We need the turning output member of a robot joint's gear, running directly on its crossed rollers. z = 0 is the roller plane; the arm is up.

Rollers: 5 x 4.8 mm, at 45° either way on a 62 mm circle, preload 0.004 mm, worst load 950 N. The outer ring's bore is 63 mm.

Gear cup, below: its boss seats at z = -4.5 with a 19.99 mm spigot 2.5 mm high. Eight M6 screws on 30 mm, the first at 0°, reach 9.5 mm in. Four 3 mm dowels on 26 mm, the first at 67.5°, reach 6.5 mm in. They are pressed in from the arm's side and must sit tight.

Arm, above: a flat plate at z = 11.5 with a 20 mm spigot, eight M8 screws on 42 mm, the first at 22.5°. The housing beside it ends at z = 10.5.

Seal: 59 mm shaft size, lips at z = 6.5 and 8.9, pushed on from above.

Torque is 295 N m, tilt 156 N m. Quantity: 3,000 a year.

Bearing ring and output flange are one piece of 100Cr6, which saves a bolted joint in the path of both loads. It is turned from a sawn slug, drilled and tapped soft. Only the track and the seal's land are induction-hardened, so the threads stay tough. Track, land and pilot are ground in one holding.

The track is a 90° groove with a small grinding relief at its root. The lands are 61 mm, 1 mm clear of the outer ring all round. The 59 mm seal land ends in a 25° cone that leads the lips on. A raised face, 54 mm across and 1 mm high, lifts the arm plate off the housing.

The hole patterns are tight: about 1.3 mm remains between dowel holes and M6 threads, 2.2 mm between M8 and M6 threads, and 2.3 mm between the M8 threads and the track's relief. Each dowel drops down a 3.1 mm way from the arm's face and is pressed only through the last 7 mm.

The model, in build123d:

```python
"""Output ring."""

import math
from build123d import *

BREAK = 0.3  # broken edge
ROLLER_PCD = 62
ROLLER_D = 5
PRELOAD = 0.004  # on each roller
TRACK = (ROLLER_D - PRELOAD) / math.sqrt(2)  # from a roller's centre to the root of each 90 degree track
RING_GAP = 0.5  # from the pitch circle to the land of each ring
RELIEF_W, RELIEF_DEPTH = 0.8, 0.2  # grinding relief at the root of the inner track
SEAL_SHAFT_D = 59
SEAL_LEAD_ANGLE = 25
SHAFT_LEAD_L = 1.3
SHAFT_LEAD_D = SEAL_SHAFT_D - 2 * SHAFT_LEAD_L * math.tan(math.radians(SEAL_LEAD_ANGLE))
OUTPUT_DROP, OUTPUT_TOP = 4.5, 11.5
OUTPUT_LAND_TOP = 4.5
FACE_D, FACE_H = 54, 1
PILOT_D = 20  # within H7; centres the user's output part at one end, and the cup at the other
OUTPUT_PCD, OUTPUT_HOLES, OUTPUT_THREAD = 42, 8, 8  # these holes and the pilot are open to the grease: the user's part and screws close them, with sealant
OUTPUT_ANGLE = 180 / OUTPUT_HOLES
CUP_SCREW_PCD, CUP_SCREWS = 30, 8
CUP_SCREW_D = 6
DOWEL_PCD = 26
DOWELS = 4
DOWEL_D = 3
DOWEL_ANGLE = 3 * OUTPUT_ANGLE
DOWEL_WAY = 3.1
DOWEL_SEAT = 7
ON_FLOOR = (Align.CENTER, Align.CENTER, Align.MIN)


def half_section(*corners):
    """Half section of a round piece through (diameter, z) corners; a third number chamfers that corner, or rounds it if negative."""
    with BuildSketch(Plane.XZ) as section:
        with BuildLine():
            Polyline(*[(c[0] / 2, c[1]) for c in corners], close=True)
        make_face()
        for d, z, size in sorted((c for c in corners if len(c) > 2), key=lambda c: -c[2]):
            corner = section.vertices().sort_by_distance((d / 2, z, 0))[0]
            chamfer(corner, size) if size > 0 else fillet(corner, -size)
    return section.sketch


land, root, mouth = ROLLER_PCD - 2 * RING_GAP, ROLLER_PCD - 2 * TRACK, TRACK - RING_GAP
step_z = OUTPUT_TOP - FACE_H
with BuildPart() as ring:
    revolve(half_section(
        (PILOT_D, -OUTPUT_DROP, BREAK), (land, -OUTPUT_DROP, BREAK), (land, -mouth),
        (root + RELIEF_W, -RELIEF_W / 2), (root - 2 * RELIEF_DEPTH, -RELIEF_W / 2), (root - 2 * RELIEF_DEPTH, RELIEF_W / 2), (root + RELIEF_W, RELIEF_W / 2),
        (land, mouth), (land, OUTPUT_LAND_TOP, BREAK), (SEAL_SHAFT_D, OUTPUT_LAND_TOP), (SEAL_SHAFT_D, step_z - SHAFT_LEAD_L), (SHAFT_LEAD_D, step_z),
        (FACE_D, step_z), (FACE_D, OUTPUT_TOP, BREAK), (PILOT_D, OUTPUT_TOP, BREAK)), Axis.Z)
    with PolarLocations(OUTPUT_PCD / 2, OUTPUT_HOLES, OUTPUT_ANGLE):
        Hole(OUTPUT_THREAD / 2)
    with PolarLocations(CUP_SCREW_PCD / 2, CUP_SCREWS):
        Hole(CUP_SCREW_D / 2)
    with Locations((0, 0, DOWEL_SEAT - OUTPUT_DROP)), PolarLocations(DOWEL_PCD / 2, DOWELS, DOWEL_ANGLE):
        Hole(DOWEL_D / 2)
        Cylinder(DOWEL_WAY / 2, OUTPUT_TOP, align=ON_FLOOR, mode=Mode.SUBTRACT)

result = ring.part
```
